RF power enters a vacuum chamber through its rear wall, inside a ceramic insulator. I need the metal seat for that insulator, 100 a year.

- **Wall:** stainless 304, 6 mm thick, with a 30 mm hole; its upper edge is 39 mm above the hole's centre.
- **Insulator:** a sleeve of 19.7 mm diameter and 30 long, under a flat head 32 mm across. The head rests on your outer face and must seal there. The sleeve must stand 10 mm into the chamber.
- **Shielding can:** covers the head and leaves it 0.15 mm of lift. Its flange is 62 mm across and 5 thick, held by four M4 × 12 screws on a 53 mm circle.

The RF return current passes from the wall through your part into the can: √(300 W / 1.3 ohm) = 15 A. Vacuum and oxygen plasma are on one side, room air on the other.

The insulator's sleeve sets the height. Of its 30 mm, 10 must show inside and the wall takes 6, so the boss stands 14 mm high. That also has room for M4 threads 9 mm deep, where the screws reach in by 7.

It is turned from 304 like the wall, with a 29.8 mm spigot that fills the wall's hole and is welded flush from the inside. The bore is 20 mm, 0.3 more than the sleeve.

An O-ring of 22 × 2.5 mm lies in a groove in the outer face, under the insulator's head. The groove is 1.9 mm deep, which would squeeze the ring by 24% with the head hard down, and squeezes it by 18% while the head is lifted 0.15 against the can. Count on the 18%: the atmosphere presses the head with only 0.1 N/mm² × π/4 × (24.5 mm)² = 47 N, while a ring of 70 Shore pushes back with some 1.3 N/mm × 77 mm = 100 N. That is still within the 15 to 30% usual for a static face seal. The groove is turned, since a mark across it would be a leak path.

Outside the head the face stays flat and bare to the full 62 mm. There the can's flange presses metal on metal, and the return current crosses.

The part in build123d (millimetres):

```python
"""RF port."""

from functools import cache
from math import cos, radians, sin
from build123d import *

CENTRE = [(0, 0)]
M4 = 4
WIDTH = 600
REAR_T = 6
WELD_GAP = 0.2
RF_BOSS_D, RF_BOSS_H, RF_SPIGOT, RF_BORE, RF_CIRCLE, RF_SEAL = 62, 14, 30, 20, 53, (22, 2.5)
CAN_TAP = 9


def level(z):
    return Plane.XY.offset(z)


def bolt_circle(d, count, start=0):
    return [(d / 2 * cos(a), d / 2 * sin(a)) for a in (radians(start + 360 * k / count) for k in range(count))]


def discs(d, places=CENTRE):
    with BuildSketch() as sketch:
        with Locations(*places):
            Circle(d / 2)
    return sketch.sketch


def pierce(sketch, plane=Plane.XY):
    """Cuts the sketch right through the piece that is being built."""
    extrude(plane * sketch, WIDTH, both=True, mode=Mode.SUBTRACT)


def sink(sketch, plane, depth):
    """Cuts the sketch from the plane down into the piece that is being built."""
    extrude(plane * sketch, -depth, mode=Mode.SUBTRACT)


def seal_groove(seal):
    """Outside diameter and depth of the face groove for an O-ring (bore, cord): 24% squeeze, 77% fill."""
    return round(seal[0] + 2.7 * seal[1], 1), round(0.76 * seal[1], 2)


CAN_SCREWS = bolt_circle(RF_CIRCLE, 4)


@cache
def make_rf_port():
    groove_d, groove_h = seal_groove(RF_SEAL)
    with BuildPart() as part:
        extrude(discs(RF_BOSS_D), RF_BOSS_H)
        extrude(discs(RF_SPIGOT - WELD_GAP), -REAR_T)
        pierce(discs(RF_BORE))
        sink(discs(groove_d) - discs(RF_SEAL[0]), level(RF_BOSS_H), groove_h)
        sink(discs(M4, CAN_SCREWS), level(RF_BOSS_H), CAN_TAP)
    return part.part


result = make_rf_port()
```
